Hub for the free-running rear wheels of an indoor tow tractor.

- Polyurethane tread, 130 mm outside and 80 mm wide, cast onto the hub by a wheel maker; it should be 12 to 18 mm thick. His primer adds 0.02 mm a side.
- Turns on a fixed 20 mm axle in two sealed 6204 bearings, 20 × 47 × 14 mm.
- A sleeve, 27 mm outside and 52 mm long, spaces the inner rings; the outer rings must sit at the same distance.
- Load on a wheel: about 2,300 N standing; allow 3,500 N in bends.
- No grease points; dry halls.
- 400 a year.

The axle stands still and the hub turns, so the load travels round the outer rings. They need a press fit or they would creep. Both seats are therefore bored to 46.98 mm for the 47 mm bearings.

Each seat is 14 mm deep and flush with the hub's end. This spreads the bearings over the full 80 mm width, where they best resist tilting, and leaves 52 mm between the shoulders to match the sleeve. The bore between them is 41 mm: a 3 mm shoulder for each outer ring, well clear of the sleeve.

The outside is 99.96 mm. With primer it makes 100 mm and leaves a 15 mm tread.

C45 bar, turned, suits a few hundred a year without a casting pattern. The wall of about 26 mm is far more than 3,500 N needs, but a solid ring saves machining.

The part in build123d (millimetres):

```python
"""Rear hub."""

from build123d import *

SEAT_PRESS = 0.02
BOND = 0.04
REAR_W = 80
REAR_HUB_D = 100
B6204, B6205 = (20, 47, 14), (25, 52, 15)  # bore, outside, width to DIN 625
T30207, T30206 = (35, 72, 18.25, 17, 15), (30, 62, 17.25, 16, 14)  # bore, outside, width, cone, cup to ISO 355


def half_section(rows):
    """Corners (radius, z) of a turned piece from rows (diameter, z) or (diameter, z, chamfer)."""
    corners, out = [Vector(row[0] / 2, row[1]) for row in rows], []
    for k, (corner, row) in enumerate(zip(corners, rows)):
        neighbours = (corners[k - 1], corners[(k + 1) % len(rows)])
        out += [corner + (n - corner).normalized() * row[2] for n in neighbours] if len(row) > 2 else [corner]
    return [(p.X, p.Y) for p in out]


def turn(rows, mode=Mode.ADD):
    """Revolves such rows about z, in the part that is being built."""
    with BuildSketch(Plane.XZ) as section:
        Polygon(*half_section(rows), align=None)
    revolve(section.sketch, Axis.Z, mode=mode)


SEAT_6204, SEAT_6205, SEAT_30206, SEAT_30207 = (size[1] - SEAT_PRESS for size in (B6204, B6205, T30206, T30207))  # housing bores, N7
REAR_HUB = [(SEAT_6204, -REAR_W / 2, 0.5), (REAR_HUB_D - BOND, -REAR_W / 2), (REAR_HUB_D - BOND, REAR_W / 2, 1), (SEAT_6204, REAR_W / 2, 0.5),
            (SEAT_6204, REAR_W / 2 - B6204[2]), (B6204[1] - 6, REAR_W / 2 - B6204[2]), (B6204[1] - 6, B6204[2] - REAR_W / 2), (SEAT_6204, B6204[2] - REAR_W / 2)]

with BuildPart() as hub:
    turn(REAR_HUB)

result = hub.part
```
